In each pole of a small breaker, the handle closes the contacts by pushing a latch upwards. This part joins the two.

Take the handle's axis as origin, with y to the rear, z up and x from the pole's middle plane. The handle has a 1.55 mm crank hole, open at x = -5.3 and 2.7 mm deep. The latch is a 1.21 mm plate with its outer face at x = -4.9 and a 1.55 mm eye.

- Off: hole at y -3.4, z 2.6; eye at y 3.9, z 17.1.
- On: hole at y 1.8, z 3.9; eye at y 4.5, z 19.9.

The on position lies just past dead centre, so the length matters. The case's inner wall is at x = -7.5 and keeps the part from coming out. The push reaches 40 N, over 4,000 operations. Make 1,000,000 a year.

Both joints are plain holes facing the same wall, so a wire staple is enough: a straight shank with two legs turned into the holes. It's bent from hard stainless wire without waste or further fixing.

The hole positions give 16.3 mm between the legs in both states. The wire is 1.4 mm, free in the 1.55 mm holes. The shank lies at x = -6.6, which leaves 0.6 mm to the handle and 0.2 mm to the case wall, so it can't work its way out.

That offset sets the wire's size. The push acts about 2.5 mm beside the shank: 40 x 2.5 = 100 N mm, or roughly 370 MPa in bending. Hard spring wire carries that. A 1 mm wire would see about 1,000 MPa.

The legs end at x = -2.8. They fill most of the crank hole and stand 0.9 mm through the latch. The bends have a 1.5 mm radius at the wire's middle, so the leg is already straight where it meets the latch.

The model, in build123d:

```python
"""Link, drawn in the off position. The handle's axis lies at y = -58, z = 47 here; x is as in the brief."""

from math import cos, radians, sin
from build123d import *

PITCH = 18
POLES = (PITCH / 2, 3 * PITCH / 2)
SEAM = 51
LOAD_X = (SEAM, 65.5)
TONGUE_Y = -21.75
TONGUE_T = 1.52
TONGUE_W = 6
SCREW_TIP = TONGUE_Y - TONGUE_T / 2
HANDLE = (-58, 47)
PIVOT = (-46.5, 64)
CRANK_R, CRANK_OFF, LINK_D, LINK_X = 4.3, 143, 1.4, -6.6
LATCH_R = 9.8
LATCH_AT = 160
LATCH_WAY = 292
LATCH_EYE = 3.6
EYE_SKEW = 4
ROD_D, ROD_R, ROD_ANGLE, ROD_WAY = 1, 5, -15, 53  # the tie rod hangs from the bimetal's lip into a slot of the trip lever
CONTACT_T = 1.9
CONTACT_PIN = (9.9, 5.1)
TAIL = (1, 4.2)
BRAID_D = 3.5
BIMETAL_Z = 76.75
BIMETAL_T = 0.91
BIMETAL_LIP = (-31.55, 4.2)
LIP_R = 1
LEAD_D = 3.2
LEAD_R = 3.5
LEAD_X = 39.6
LEAD_Z = (43, 47.5)
TONGUE_JOG = 3


def polar(centre, r, angle):
    return centre[0] + r * cos(radians(angle)), centre[1] + r * sin(radians(angle))


def framed(origin, angle, points):
    """Points given along and across a line that leaves origin at an angle."""
    return [polar(polar(origin, along, angle), across, angle + 90) for along, across in points]


CRANK = polar(HANDLE, CRANK_R, CRANK_OFF)
LATCH_PIN = polar(PIVOT, LATCH_R, LATCH_AT)
LINK_END = polar(LATCH_PIN, LATCH_EYE, LATCH_WAY + EYE_SKEW)
CONTACT_AT, ROD_AT = framed(PIVOT, 0, [CONTACT_PIN])[0], polar(PIVOT, ROD_R, ROD_ANGLE)
HOOK = polar((BIMETAL_LIP[0] + BIMETAL_T / 2 + LIP_R, BIMETAL_Z + BIMETAL_T / 2 + LIP_R), ROD_D / 2 - LIP_R, ROD_WAY)
LEAD_Y = (SCREW_TIP - LEAD_D / 2, SCREW_TIP + TONGUE_T + LEAD_D / 2)
TAIL_Z, BRAID_Z = CONTACT_AT[1] + sum(TAIL) / 2 + 0.2, BIMETAL_Z - (BIMETAL_T + BRAID_D) / 2
BRAID = [(-44.2, TAIL_Z), (-40.2, TAIL_Z), (-35.5, 74.2), (-27.5, 71.6), (-21.5, BRAID_Z), (-17, BRAID_Z)]  # slack, from the contact's tail to the middle of the bimetal
WIRES = {
    "link": ([(-2.8, *CRANK), (LINK_X, *CRANK), (LINK_X, *LINK_END), (-2.8, *LINK_END)], LINK_D, 1.5),
    "tie rod": ([(-2.5, *ROD_AT), (LINK_X, *ROD_AT), (LINK_X, *HOOK), (4, *HOOK)], ROD_D, 1.2),
    "braid": ([(-(CONTACT_T + BRAID_D) / 2, *at) for at in BRAID], BRAID_D, 5),
    "first lead": ([(POLES[0], LEAD_Y[1], 27), (POLES[0], LEAD_Y[1], 5), (LEAD_X, LEAD_Y[0], 5), (LEAD_X, LEAD_Y[0], LEAD_Z[0]),
                    (LOAD_X[0] + TONGUE_JOG + TONGUE_W / 2, LEAD_Y[0], LEAD_Z[0])], LEAD_D, LEAD_R),
    "second lead": ([(POLES[1], LEAD_Y[1], 27), (POLES[1], LEAD_Y[1], 10.5), (LEAD_X, LEAD_Y[1], 10.5), (LEAD_X, LEAD_Y[1], LEAD_Z[1]),
                     (LOAD_X[1] + TONGUE_W / 2, LEAD_Y[1], LEAD_Z[1])], LEAD_D, LEAD_R),
}


def swept(path, d, r, bore=0):
    with BuildPart() as wire:
        with BuildLine() as line:
            FilletPolyline(path, radius=r)
        with BuildSketch(Plane(path[0], z_dir=Vector(path[1]) - Vector(path[0]))):
            Circle(d / 2)
            if bore:
                Circle(bore / 2, mode=Mode.SUBTRACT)
        sweep(path=line.wire())
    return wire.part


name = "link"

result = swept(*WIRES[name])
```
